A bass drum beater has a hard plastic head on a 6.35 mm steel rod, and needs a body that damps the blow and gives the beater its outer shape. The datum is the point where the rod's axis crosses the beater's axis; the felt side is positive. The hard head is a spool up to 33.6 mm across. At its back is a striking face about 34 mm across, whose inner side lies at -18.7 mm; at its front is a floor for the felt at +6 mm. Four slots 4.8 mm wide cross it from side to side, open for 13 mm of height behind the rod's hub. A felt disc, 36 mm across and 11 mm thick, is glued to the floor and must be located, and must strike first. The foot can press the beater on the drum with about 50 N, on top of the blows. 30,000 are made yearly.

Damping calls for a soft material, and the slots in the hard head offer a way to hold it without glue. I mould the core in TPE as a second shot, straight onto head and rod. It flows through the four slots and joins up behind the hub, so it is locked in even if the bond between the plastics is poor.

Outside, it forms a barrel 47 mm across at the rod's axis. That puts 6.7 mm of elastomer round the spool. Toward the striking face it narrows to 34 mm and meets the hard face flush, which leaves that face free to strike when the beater is turned round.

On the felt side the barrel runs on 5 mm past the floor as a rim, 39 mm across at its end. The rim centres the 36 mm felt for gluing and covers its edge. The felt still stands 6 mm proud, so it reaches the drum first.

CAD program (FreeCAD, mm):

```python
"""Beater core. The damping elastomer, shot second: it fills the head between its ribs and wraps it as the barrel."""

import math
import FreeCAD as App
import Part
from FreeCAD import Vector

ROD_D = 6.35
ROD_L = 198
HEAD_R, FACE_R, FACE_Z, FACE_T, NECK_Z = 23.5, 17, -22.5, 3.8, -13.5
FELT_D = 36
FELT_SEAT = 6
HEAD_RIM = 11
SPOOL_R, HEAD_WALL, HEAD_HUB, WINDOW_PITCH, WINDOW_W = 16.8, 3, 10.5, 7.2, 4.8  # the hard head under the elastomer


def head_body():
    """The beater's barrel and domed face; the felt lies toward +z."""
    shoulder = FACE_Z + 3
    dome_r = FACE_R - 0.3
    rise = shoulder - FACE_Z
    radius = (dome_r**2 + rise**2) / (2 * rise)
    half = math.atan2(rise, dome_r)
    dome_mid = Vector(radius * math.sin(half), 0, FACE_Z + radius * (1 - math.cos(half)))

    bottom = Vector(0, 0, FACE_Z)
    dome_end = Vector(dome_r, 0, shoulder)
    neck = Vector(FACE_R, 0, NECK_Z)
    rim = Vector(FELT_D / 2 + 1.5, 0, HEAD_RIM)
    top = Vector(0, 0, HEAD_RIM)
    profile = Part.Wire([
        Part.Arc(bottom, dome_mid, dome_end).toShape(),
        Part.LineSegment(dome_end, neck).toShape(),
        Part.Arc(neck, Vector(HEAD_R, 0, 0), rim).toShape(),
        Part.LineSegment(rim, top).toShape(),
        Part.LineSegment(top, bottom).toShape(),
    ])
    body = Part.Face(profile).revolve(Vector(0, 0, 0), Vector(0, 0, 1), 360)
    shoulder_edges = [e for e in body.Edges if all(abs(v.Z - shoulder) < 1e-5 for v in e.Vertexes)]
    return body.makeFillet(2.5, shoulder_edges)


def window_outline(x, y, bottom, top, grow):
    """A window's rounded outline across the x axis, grown outward all round."""
    r = 1 + grow
    y0, y1 = y - WINDOW_W / 2 + 1, y + WINDOW_W / 2 - 1
    z0, z1 = bottom + 1, top - 1
    arcs = []
    for i, (cy, cz) in enumerate([(y1, z1), (y0, z1), (y0, z0), (y1, z0)]):
        angles = [math.radians(90 * i + a) for a in (0, 45, 90)]
        arcs.append([Vector(x, cy + r * math.cos(a), cz + r * math.sin(a)) for a in angles])
    edges = []
    for i, arc in enumerate(arcs):
        edges.append(Part.Arc(*arc).toShape())
        edges.append(Part.LineSegment(arc[2], arcs[(i + 1) % 4][0]).toShape())
    return Part.Wire(edges)


def make_head():
    """The hard first shot on the rod: striking face and felt's floor, joined by ribs and a hub."""
    back, floor = FACE_Z + FACE_T, FELT_SEAT - HEAD_WALL
    spool = [(0, FACE_Z - 1), (HEAD_R, FACE_Z - 1), (HEAD_R, back), (SPOOL_R - 2, back), (SPOOL_R - 2, NECK_Z), (SPOOL_R, NECK_Z + 5), (SPOOL_R, FELT_SEAT), (0, FELT_SEAT)]
    profile = Part.makePolygon([Vector(x, 0, z) for x, z in spool + spool[:1]])
    head = Part.Face(profile).revolve(Vector(0, 0, 0), Vector(0, 0, 1), 360)

    hub = Part.makeCylinder(HEAD_HUB / 2, 2 * HEAD_R, Vector(0, -HEAD_R, 0), Vector(0, 1, 0))
    grow = SPOOL_R * math.tan(math.radians(0.6))
    for i in range(4):
        y = (i - 1.5) * WINDOW_PITCH
        sections = [window_outline(x, y, back + 0.4, floor, g) for x, g in ((-SPOOL_R, grow), (0, 0), (SPOOL_R, grow))]
        window = Part.makeLoft(sections, True, True)
        head = head.cut(window.cut(hub))
    return head


rod = Part.makeCylinder(ROD_D / 2, ROD_L, Vector(0, 0, 0), Vector(0, -1, 0))
felt_l = HEAD_R - FELT_SEAT
felt = Part.makeCone(FELT_D / 2, FELT_D / 2 + felt_l * math.tan(math.radians(1)), felt_l, Vector(0, 0, FELT_SEAT))

result = head_body().cut(make_head()).cut(rod).cut(felt).removeSplitter()
Part.show(result)
```
